Behind a robot's forearm joint, a motor and a pinion must be held true to a ring gear and the oil kept in. Datum: the forearm's turning axis; x runs forward from the elbow axis.

- Front wall of the housing: face at x = 66, bore 104 mm with a step in its mouth, 106.3 mm wide and 2.1 mm deep, for a 1.5 mm O-ring, four M6 screws from the front on a 135 mm circle, at 45°.
- Ring gear: 92 mm across, from x = 28.5 forward.
- Shaft tail: 40 mm, with a seal 40 × 52 × 7 at x = 4.5 to 11.5.
- Pinion: axis crosswise at x = 22, 26 mm low; two bearings 15 × 42 × 13 from 47 mm left outward, clamped by a 62 mm ring with six M3 screws. Thrust up to 5.1 kN.
- Motor: axis at x = -33, 30 mm low; mounting face 65 mm left; pilot 50 mm, four M5 on 70 mm.
- Spur gears, 75 and 39 mm across, on the left ends, under a bolted lid.
- Cable bracket: on the rear end at x = -71, 71 mm left; two M5 screws, 16 and 30 mm low.
- 1,000 a year.

The mesh needs pinion, seal and ring gear in fixed places, so I make the oil cup and the gear plate one piece. Milling it from a block would waste most of the metal. It is investment cast in A356, aged to T6 and machined where other pieces fit.

The cup is 110 mm outside and 95 mm inside, which clears the ring gear by 1.5 mm and leaves a 7.5 mm wall. A 103.88 mm pilot, 6 mm long, centres it in the housing. Four lugs run along the cup for the screws. The 10 mm back wall holds the tail seal.

The plate is 12 mm thick, from 65 to 77 mm left: the motor sits on one face and the lid on the other. The bearings stand 0.15 mm proud of their recess, so the ring really clamps them. Part of their shoulder would run out to a foil in the cup and is milled away. About two thirds remain, and 5.1 kN presses them with 16 MPa.

The model, in CadQuery:

```python
"""J4 pinion carrier. J4 is the joint that turns the forearm.

The origin lies on the elbow axis, 120 mm below the forearm's turning axis; x runs forward, y to the left, z up.
"""

import math
import cadquery as cq

ELBOW_OFFSET = 120
LEFT, RIGHT = 1, -1
PITCH = {3: 0.5, 4: 0.7, 5: 0.8, 6: 1, 8: 1.25, 10: 1.5, 12: 1.75, 16: 1.5, 20: 1.5, 36: 1.5}
TAP_DRILL = {3: 2.5, 4: 3.3, 5: 4.2, 6: 5, 8: 6.8, 10: 8.5, 12: 10.2, 16: 14.5, 20: 18.5}
DRILL_POINT = math.tan(math.radians(20)) / 2  # length of a 140 degree point, in diameters
LEAD_IN = 0.5  # chamfer
RING_SLOPE = math.tan(math.radians(20))  # of an O-ring's lead-in, ISO 3601-2


def on_x(x, y=0, z=0, way=1):
    """A seat that looks along X; its points are (y, z) if it looks forward, (-y, z) if back."""
    return cq.Plane((x, y, z), (0, way, 0), (way, 0, 0))


def on_y(y, x=0, z=0, way=LEFT):
    """A seat that looks along Y; its points are (x, z) if it looks right, (x, -z) if left."""
    return cq.Plane((x, y, z), (1, 0, 0), (0, way, 0))


def sideways(points, way):
    """Points (x, z) of the side view, as a seat that looks that way has them."""
    return [(x, -way * z) for x, z in points]


def polar(radius, angle, x=0, y=0):
    return x + radius * math.cos(math.radians(angle)), y + radius * math.sin(math.radians(angle))


def circle_of(count, diameter, start=0):
    return [polar(diameter / 2, start + 360 * k / count) for k in range(count)]


def on_pilot(d, cord):
    """A step in a bore's mouth, round the pilot that goes into it: outer diameter, width and cord."""
    return round(d + 1.6 * cord, 1), round(1.4 * cord, 1), cord


def ring_lead_in(cord):
    """Width and length; it is twice as long as the ring is squeezed."""
    return 0.4 * cord * RING_SLOPE, 0.4 * cord


def pilot_step(gland, seat):
    """An O-ring's step at a bore's far end, or in its shoulder."""
    outer, width, cord = gland
    return seat, [(outer, width)], ring_lead_in(cord)


def belt(workplane, *circles):
    """The outline of a belt laid counterclockwise round circles (x, y, radius)."""
    pairs = list(zip(circles, circles[1:] + circles[:1]))
    normals = [math.degrees(math.atan2(b[1] - a[1], b[0] - a[0]) - math.acos((a[2] - b[2]) / math.dist(a[:2], b[:2]))) for a, b in pairs]
    x, y, r = circles[0]
    outline = workplane.moveTo(*polar(r, normals[-1], x, y))
    for k, ((x, y, r), (x2, y2, r2)) in enumerate(pairs):
        start, sweep = normals[k - 1], (normals[k] - normals[k - 1]) % 360
        outline = outline.threePointArc(polar(r, start + sweep / 2, x, y), polar(r, normals[k], x, y))
        outline = outline.lineTo(*polar(r2, normals[k], x2, y2))
    return outline.close()


def spin(profile):
    """Revolves a closed profile of (diameter, z) about Z."""
    return cq.Workplane("XZ").polyline([(d / 2, z) for d, z in profile]).close().revolve(360, (0, 0, 0), (0, 1, 0)).val()


def drill(seat, points, d, depth):
    """The tools that cut a pattern of blind tapped holes."""
    core, floor = TAP_DRILL[d], depth + 2 * PITCH[d]
    tool = spin([(0, 0), (d, 0), (d, -depth), (core, -depth), (core, -floor), (0, -floor - core * DRILL_POINT)])
    return cq.Workplane(seat).pushPoints(points).eachpoint(lambda spot: tool.moved(spot), True)


def bore(seat, steps, lead_in=(LEAD_IN, LEAD_IN)):
    """The tool that cuts a bore; steps: (diameter, depth), from the mouth inward; lead_in: (width, length)."""
    width, length = lead_in
    profile, top = [(0, 0), (steps[0][0] + 2 * width, 0)], length
    for d, depth in steps:
        profile, top = profile + [(d, -top), (d, -depth)], depth
    return cq.Workplane(obj=spin([*profile, (0, -top)]).moved(seat.location))


SUNK_SCREW = (3, 10)
J4_MOTOR_PILOT, J4_MOTOR_CIRCLE = 50, 70
BRACKET_PITCH = 14

HYPOID_RING, HYPOID_OFFSET, HYPOID_SHOULDER = (70, 92), 26, 47
HYPOID_BEARING, HYPOID_WASHER = (15, 42, 13), 0


def pinion_stack(washer, bearing):
    """From the shoulder to the wheel."""
    return washer + 2 * bearing[2]


J4_PINION = (1, 37)  # module, teeth
J4_WHEEL = (1, 73)


def centres(a, b):
    return a[0] * (a[1] + b[1]) / 2


NIP = 0.15
BULKHEAD_X = 66
J4_TAIL_SEAL = (40, 52, 7)
J4_TIE_CIRCLE = 135
J4_WHEEL_AT = (22, ELBOW_OFFSET - HYPOID_OFFSET)
J4_MOTOR_ANGLE = 184
J4_MOTOR_AT = polar(centres(J4_PINION, J4_WHEEL), J4_MOTOR_ANGLE, *J4_WHEEL_AT)
J4_PLATE, J4_CUP_BACK, J4_BOSS_BACK, J4_CUP_PILOT, J4_CUP_REACH, J4_PLATE_END = (65, 77), 2, -2.2, 103.88, 6, -71
J4_LID = ((*J4_WHEEL_AT, 42), (*J4_MOTOR_AT, 29.5))  # the plate stands 1 mm or more over it, all round
J4_BEARING_DEPTH = J4_PLATE[1] - HYPOID_SHOULDER
J4_RETAINER, J4_RECESS = (36, 62), J4_BEARING_DEPTH - pinion_stack(HYPOID_WASHER, HYPOID_BEARING) + NIP
J4_PINION_BORE = (on_y(J4_PLATE[1], *J4_WHEEL_AT), [(J4_RETAINER[1] + 1, J4_RECESS), (HYPOID_BEARING[1], J4_BEARING_DEPTH), (34, J4_BEARING_DEPTH + 1.5), (22, 48)])
J4_WINDOW = 10, 5, 230, 80
J4_WINDOW_R, J4_SHOULDER = (HYPOID_BEARING[1] - J4_WINDOW[0]) / 2 - 0.3, on_y(HYPOID_SHOULDER, *J4_WHEEL_AT)
J4_RETAINER_BOLTS = (on_y(J4_PLATE[1] - J4_RECESS, *J4_WHEEL_AT), circle_of(6, 50, 30), SUNK_SCREW[0], 9)
J4_MOTOR_BORE = (on_y(J4_PLATE[1], *J4_MOTOR_AT), [(J4_MOTOR_PILOT, J4_PLATE[1] - J4_PLATE[0])])
J4_MOTOR_SEAT = on_y(J4_PLATE[0], *J4_MOTOR_AT, RIGHT)
J4_MOTOR_BOLTS = (J4_MOTOR_SEAT, circle_of(4, J4_MOTOR_CIRCLE, 45), 5, 7.5)
J4_MOTOR_STEP = pilot_step(on_pilot(J4_MOTOR_PILOT, 1.5), J4_MOTOR_SEAT)
J4_TAIL_BORE = (on_x(J4_CUP_BACK + 10, 0, ELBOW_OFFSET), [(J4_TAIL_SEAL[1], 7.5), (43, 10)])
J4_CUP_FRONT = on_x(BULKHEAD_X, 0, ELBOW_OFFSET)
J4_CUP_THREADS = (J4_CUP_FRONT, circle_of(4, J4_TIE_CIRCLE, 45), 6, 14)
J4_LID_SCREWS = [polar(r + 4.5, a, x, z) for (x, z, r), angles in zip(J4_LID, ((-41, 41, 120, 233), (110, 210))) for a in angles]
J4_LID_BOLTS = (on_y(J4_PLATE[1]), sideways(J4_LID_SCREWS, LEFT), 4, 8.5)
ELBOW_BRACKET = (on_x(J4_PLATE_END, sum(J4_PLATE) / 2, J4_MOTOR_AT[1], -1), [(0, 0), (0, BRACKET_PITCH)], 5, 9)


def j4_carrier_outside():
    cup_back, cup_length = cq.Workplane(on_x(J4_CUP_BACK, 0, ELBOW_OFFSET)), BULKHEAD_X - J4_CUP_BACK
    cup = cup_back.circle(110 / 2).extrude(cup_length)
    for angle in (45, -45):
        cup = cup.union(cup_back.slot2D(J4_TIE_CIRCLE + 13, 13, angle).extrude(cup_length))
    pilot = cq.Workplane(J4_CUP_FRONT).circle(J4_CUP_PILOT / 2).extrude(J4_CUP_REACH).faces(">X").chamfer(LEAD_IN)

    x, z, lid = J4_LID[0]
    front, low = x + lid + 1, z - lid - 1
    plate = belt(
        cq.Workplane("XZ", origin=(0, J4_PLATE[0] - 1, 0)),
        (J4_PLATE_END + 5, 62, 5),
        (-6, low + 6, 6),
        (front - 8, low + 8, 8),
        (front - 8, 125, 8),
        (x, 135, 6),
        (-2, 134.5, 6),
        (J4_PLATE_END + 5, 117, 5),
    ).extrude(-(J4_PLATE[1] - J4_PLATE[0] + 1))
    behind_boss = cq.Workplane("XY").box(100, 10, 400, centered=False).translate((J4_BOSS_BACK - 100, J4_PLATE[0] - 10, -200))
    plate = plate.cut(behind_boss)

    boss = (
        cq.Workplane("YZ", origin=(J4_BOSS_BACK, 0, 0))
        .polyline([(30, 82), (43, 69), (J4_PLATE[0] - 6, 64), (J4_PLATE[0] + 1, 64), (J4_PLATE[0] + 1, 124), (30, 124)])
        .close()
        .extrude(54 - J4_BOSS_BACK)
    )
    return cup.union(pilot).union(plate).union(boss)


def j4_cup_room():
    seat = on_x(J4_CUP_BACK + 10, 0, ELBOW_OFFSET)
    return cq.Workplane(seat).circle((HYPOID_RING[1] + 3) / 2).extrude(BULKHEAD_X + J4_CUP_REACH + 3 - J4_CUP_BACK - 10)


carrier = j4_carrier_outside().cut(j4_cup_room())
for hole in (J4_PINION_BORE, J4_MOTOR_BORE, J4_TAIL_BORE, J4_MOTOR_STEP):
    carrier = carrier.cut(bore(*hole))
for holes in (J4_MOTOR_BOLTS, J4_RETAINER_BOLTS, J4_CUP_THREADS, J4_LID_BOLTS, ELBOW_BRACKET):
    carrier = carrier.cut(drill(*holes))

width, depth, start, sweep = J4_WINDOW
end, middle = start + sweep, start + sweep / 2
inner, outer = J4_WINDOW_R - width / 2, J4_WINDOW_R + width / 2
window = (
    cq.Workplane(J4_SHOULDER)
    .moveTo(*polar(outer, start))
    .threePointArc(polar(outer, middle), polar(outer, end))
    .threePointArc(polar(width / 2, end + 90, *polar(J4_WINDOW_R, end)), polar(inner, end))
    .threePointArc(polar(inner, middle), polar(inner, start))
    .threePointArc(polar(width / 2, start - 90, *polar(J4_WINDOW_R, start)), polar(outer, start))
    .close()
    .extrude(-depth)
)

result = carrier.cut(window)
```
